On each side of a carrier robot a suspension arm swings on a cross pin. Design the outer plate of the welded frame that holds the pin's outboard end.

Measure y rearward from the wheel's axle and z from the ground. The pin is 20 mm across, at y 188, z 78; its other end sits in an inner web. You stand between the floor plate's top, z 32.8, and a deck's underside, z 100. A cross web meets your inner face at y 208 to 216.

The drive wheel, 200 mm across with its axle at z 100, must come out sideways past your front end. A removable side rail lies on your outer face, held by M6 screws at (110, 49), (167, 82) and (196, 44).

Allow 4.5 kN on the pin, shocks included: with the robot fully laden it bears about 1.4 kN at rest on a level floor, and 2.2 kN on a twisted one. Quantity: 600 a year.

Pin alignment decides how this plate is made. It is laser cut from 6.35 mm S235 and welded in first; then the 20 mm bore is reamed in line with the inner web's, so weld distortion cannot tilt the pin. The three M6 holes are tapped after welding too, and get about six turns of thread.

The bore is lightly loaded: 4,500 N over 20 × 6.35 mm is 35 MPa, and S235 yields at 235. The narrowest metal beside it is 8.4 mm, toward the rail screw at (167, 82).

The plate runs from y 92 to 216. A square front end would foul the tyre, so I slant it from (92, 49) to (112, 100), which leaves 4.3 mm to a 200 mm wheel coming straight out. One 24 mm tab at the top and one at the bottom locate the plate in the deck and the floor. The frame is powder coated as a whole.

The part in CadQuery (millimetres):

```python
"""Pivot web, drawn lying flat: x here is the brief's y, y is its z (height above the ground), and z is the thickness."""

import cadquery as cq

STRIP_HOLE_Y = 110
STRIP_HOLE_Z = 49
FLOOR_T = 4.76
FRAME_T = 6.35
DECK_T = 7.94
FLOOR_Z, DECK_Z = 28, 100
CROSS_Y = 208  # inner faces of the webs
OUTER_TOE, OUTER_HEAD, OUTER_KNEE = 92, 112, 49  # an outer web's slanted end lets the wheel pass
RAIL_SCREWS = [(STRIP_HOLE_Y, STRIP_HOLE_Z), (167, 82), (196, 44)]
TAB = 24
TAB_Y = 146
PIVOT_Y, PIVOT_Z = 188, 78
PIN_D = 20
FLOOR_TOP = FLOOR_Z + FLOOR_T
DECK_TOP = DECK_Z + DECK_T
REAR_Y = CROSS_Y + DECK_T

tab = (
    cq.Workplane("XY")
    .center(TAB_Y, (FLOOR_Z + DECK_TOP) / 2)
    .rect(TAB, DECK_TOP - FLOOR_Z - 1)
    .extrude(FRAME_T)
)

plate = (
    cq.Workplane("XY")
    .polyline([
        (OUTER_TOE, FLOOR_TOP),
        (REAR_Y, FLOOR_TOP),
        (REAR_Y, DECK_Z),
        (OUTER_HEAD, DECK_Z),
        (OUTER_TOE, OUTER_KNEE),
    ])
    .close()
    .extrude(FRAME_T)
    .union(tab)
)

result = (
    plate
    .faces(">Z").workplane(origin=(0, 0, 0))
    .pushPoints(RAIL_SCREWS)
    .hole(6)  # M6
    .faces(">Z").workplane(origin=(0, 0, 0))
    .pushPoints([(PIVOT_Y, PIVOT_Z)])
    .hole(PIN_D)  # H7, reamed in line with the inner web
)
```
